The section under the sleepers' lower legs, in an adjustable bed, has four lengthwise beams between its knee hinges and a cross bar at the foot, so 80,000 a year. From the knee axis, each beam is held by two 3 mm hinge leaves, 23 mm high and 17 mm apart over their outer faces, whose straight tails run from 30 to 60 mm and are centred 15 mm below the axis; the near face of the 30 mm high cross bar is at 379 mm, and the board's underside is level with the axis, with M6 screws at 80 and 320 mm. The two outer beams also take a 14 mm sleeve for a guide link's bolt, 350 mm along and 21 mm below the axis, and with the section raised, one beam may carry 1,230 N midway between axis and link while the board and bar share any twist.

The hinge leaves decide the section: they should slip inside the beam and be welded at its mouth. A 20 x 30 x 1.5 tube has 17 mm between its side walls, so the leaves lie against them, and 27 mm of height for their 23.

Midway between axis and link the bending is 1,230 x 350 / 4 = 107,600 N·mm. On 1,057 mm³, rounded corners allowed for, that gives 102 MPa, well inside S355's 355.

The tube is cut square at 30 and 379 mm, so it butts on the cross bar. Two 9 mm holes in the top wall take rivet nuts for the board. The link's sleeve gets a 14.25 mm hole through both sides, 6 mm below the middle. Only the outer beams use it, but I drill all four alike: one part number, and nobody can weld the wrong tube into the jig.

The part in FreeCAD (millimetres):

```python
"""Foot tube. x runs from the knee axis toward the foot; z = 0 is the tube's middle, 15 mm below that axis."""

import FreeCAD as App
import Part
from FreeCAD import Vector

DECK_TUBE = (20, 30, 1.5)
SLEEVE = (14, 1.8)
SLEEVE_HOLE = SLEEVE[0] + 0.25
FOOT_L = 436
CLOTH_T = 1
BOLSTER_T = 18
APRON_T = 15
KNEE_MOUTH = 30
EDGE = BOLSTER_T + CLOTH_T
FOOT_SCREWS = (80, 320)
NUT6_D = 9
LINK_PIN = (350, -6)
BAR_INSET = EDGE + APRON_T + 23

width, height, wall = DECK_TUBE
length = FOOT_L - BAR_INSET - KNEE_MOUTH


def rounded_bar(w, h, radius):
    bar = Part.makeBox(length, w, h, Vector(KNEE_MOUTH, -w / 2, -h / 2))
    long_edges = [e for e in bar.Edges if e.BoundBox.XLength > length / 2]
    return bar.makeFillet(radius, long_edges)


bore = rounded_bar(width - 2 * wall, height - 2 * wall, wall)
pin_hole = Part.makeCylinder(
    SLEEVE_HOLE / 2,
    2 * width,
    Vector(LINK_PIN[0], -width, LINK_PIN[1]),
    Vector(0, 1, 0),
)
screw_holes = [
    Part.makeCylinder(NUT6_D / 2, height, Vector(x, 0, 0)) for x in FOOT_SCREWS
]

result = rounded_bar(width, height, 2 * wall).cut(bore).cut(pin_hole)
for hole in screw_holes:
    result = result.cut(hole)

Part.show(result)
```
